Oil leaves a low-pressure accumulator rearward and has to turn upward into a return tube. This part makes the corner, and also carries a temperature probe and an earth connection. The datum is the centre of the accumulator's port, on its flat rear face.

- Port: 24 mm, to be sealed with an O-ring 28 x 2 mm.
- Accumulator face: M8 threads 20 mm deep at ±28, ±21 mm; slip holes for 6 mm dowels at ±28 mm on the centre line.
- Return tube: 32 mm outside, 24 mm inside, vertical, 57.5 mm behind the face; its end comes down to 20 mm above the port's axis.
- Probe: M12 x 1.5, from the left, tip 37 mm beyond its seat and in the flow.
- Earth: M5 screw, reachable from the right.
- Flow up to 3.7 l/s; pressure 3 bar at most.
- The floor is 46 mm below the axis. 60 a year.

At 3 bar the block's strength hardly matters; its size comes from the holes. I mill it from 6061-T6 and anodise it. The coat insulates, and over the whole block it would cut the earth off at the M5 screw and under the M8 heads. So the earth thread, a 12 mm spot of the face round it and the seats under the four M8 heads are masked before anodising and stay bare: the earth passes from the M5 screw into the block, and through the M8 screws into the accumulator's bare threads. That takes five masks a block, and a film of grease on the bare spot at assembly against corrosion.

Two 24 mm drillings meet at a right angle and keep the bore of port and tube. At 3.7 l/s the oil runs at 8.1 m/s, so I don't want any narrowing. The tube's seat is 32 mm wide and 12 mm deep, which puts the top face 32 mm above the axis. Behind the seat 7.5 mm of wall remain, and that sets the length of 81 mm.

Four long M8 screws pass through from the rear, with their heads sunk 9 mm. Their holes clear the tube's seat by 7.5 mm on each side. Two dowels sit tight in this block and slip into the accumulator, so they place it before the screws are tightened.

A width of 90 mm puts the probe's seat 45 mm from the centre, and its tip reaches inside the 24 mm bore. The earth thread is low on the right side, clear of the oil.

CAD program (FreeCAD, mm):

```python
"""Return block."""

import math
import FreeCAD as App
import Part
from FreeCAD import Vector

EDGE = 0.8  # chamfer round the faces of blocks
CORNER = 2
TANK_L = 400
TANK_FRONT_Y = 46
TANK_FRONT_T = 52
TANK_REAR_T = 27
GASKET_SET = 1.25
TANK_Y = TANK_FRONT_Y + TANK_FRONT_T + GASKET_SET
TANK_REAR_Y = TANK_Y + TANK_L + GASKET_SET
LINE_D = 8
RETURN_TUBE_Y = 585
RETURN_D = 32
RETURN_BORE = 24
RETURN_IN = 12
RETURN_W, RETURN_H, RETURN_L = 90, 64, 81
RETURN_Y = TANK_REAR_Y + TANK_REAR_T
COARSE = {4: 0.7, 5: 0.8, 6: 1, 8: 1.25, 10: 1.5, 12: 1.75, 16: 2, 20: 2.5}
CLEARANCE = {4: 4.5, 5: 5.5, 6: 6.6, 8: 9, 10: 11, 12: 13.5, 16: 17, 20: 21}
COUNTERBORE = {5: 9.5, 6: 11, 8: 14, 10: 17.5, 12: 20}
POINT = math.tan(math.radians(20))
BACK, FORWARD, RIGHT, LEFT, DOWN = (0, 1, 0), (0, -1, 0), (1, 0, 0), (-1, 0, 0), (0, 0, -1)


def drilled(d, depth):
    return [("drill", d, depth)]


def sunk(d, depth):
    return [("flat", d, depth)]


def bored(d, depth):
    return [("bore", d, depth)]


def reamed(d, depth):
    return [("ream", d, depth), ("drill", d - 0.2, depth + 2)]


def tapped(d, depth, pitch=0):
    pitch = pitch or COARSE[d]
    return [("tap", d, depth), ("drill", math.ceil(round((d - pitch) * 10, 3)) / 10, depth + math.ceil(2 * pitch))]


def cleared(d, thickness, head=0):
    return drilled(CLEARANCE[d], thickness + 1) + (sunk(COUNTERBORE[d], head) if head else [])


def port(d, pitch, spot=0, spot_d=0):
    """A straight-thread port, ISO 9974, with or without a recess for the plug's collar."""
    return tapped(d, spot + d - 1, pitch) + (sunk(spot_d, spot) if spot else [])


def face_seal(bore):
    """The seat of an O-ring with a 2 mm cord round a port."""
    return sunk(bore + 4, 1.6)


def on_face(y, spots):
    return [(x, y, z) for x, z in spots]


def on_side(x, spots):
    return [(x, y, z) for y, z in spots]


def four(a, b):
    return [(i * a, j * b) for i, j in ((-1, -1), (1, -1), (1, 1), (-1, 1))]


def put(at, way=BACK):
    """The place of a piece whose own Z points along way."""
    return App.Placement(Vector(*at), App.Rotation(Vector(0, 0, 1), Vector(*way)))


def lead_in(kind, d, at_mouth=True):
    if kind == "bore" and d >= 30:
        return 1
    return 0.5 if at_mouth and kind in ("tap", "ream", "bore") else 0


def hole_section(steps):
    """Diameters and depths of a stepped hole, from its mouth down."""
    steps = sorted(steps, key=lambda s: -s[1])
    points, floor = [], 0
    for (kind, d, depth), after in zip(steps, steps[1:] + [("end", 0, 0)]):
        lead = lead_in(kind, d, not points)
        points += [(d + 2 * lead, floor), (d, floor + lead), (d, depth)]
        floor = depth + (kind == "drill") * (d - after[1]) / 2 * POINT
    return points + [(0, floor)]


def section(points):
    """Half a lengthwise section from (diameter, z), closed along the axis."""
    points = [(0, points[0][1])] + points
    points = [p for p, q in zip(points, points[1:] + points[:1]) if math.dist(p, q) > 1e-6]
    corners = [Vector(d / 2, 0, z) for d, z in points]
    return Part.Face(Part.makePolygon(corners + corners[:1]))


def drill(shape, holes):
    """Cuts a table of holes into a shape."""
    for way, places, steps in holes.values():
        cutter = section(hole_section(steps)).revolve(Vector(0, 0, 0), Vector(0, 0, 1), 360)
        for p in places:
            shape = shape.cut(cutter.transformed(put(p, way).toMatrix()))
    return shape


RETURN_SCREWS, RETURN_DOWELS = four(28, 21), [(-28, 0), (28, 0)]
RETURN_SUNK = 9
EARTH_AT = (551 - RETURN_Y, -26)
# Anodised, but masked and bare where the earth passes: the earth thread, a 12 mm spot of the face round it, and the seats under the four M8 heads
RETURN_HOLES = {
    "oil way": (BACK, [(0, 0, 0)], face_seal(28) + drilled(RETURN_BORE, RETURN_TUBE_Y - RETURN_Y + 6)),
    "screws": (FORWARD, on_face(RETURN_L, RETURN_SCREWS), cleared(8, RETURN_L, RETURN_SUNK)),
    "return tube": (DOWN, [(0, RETURN_TUBE_Y - RETURN_Y, RETURN_H / 2)], bored(RETURN_D, RETURN_IN) + drilled(RETURN_BORE, RETURN_H / 2)),
    "dowels": (BACK, on_face(0, RETURN_DOWELS), reamed(6, 9)),
    "earth screw": (LEFT, on_side(RETURN_W / 2, [EARTH_AT]), tapped(5, 10)),
    "temperature port": (RIGHT, [(-RETURN_W / 2, RETURN_TUBE_Y - RETURN_Y, 0)], port(12, 1.5) + drilled(LINE_D, 36)),
}

block = Part.makeBox(RETURN_W, RETURN_L, RETURN_H, Vector(-RETURN_W / 2, 0, -RETURN_H / 2))
block = block.makeFillet(CORNER, [e for e in block.Edges if abs(e.Length - RETURN_L) < 1e-6])
ends = [e for e in block.Edges if min(abs(e.CenterOfMass.y), abs(e.CenterOfMass.y - RETURN_L)) < 1e-4]
block = block.makeChamfer(EDGE, ends)
block = drill(block, RETURN_HOLES)

result = block.removeSplitter()
Part.show(result)
```
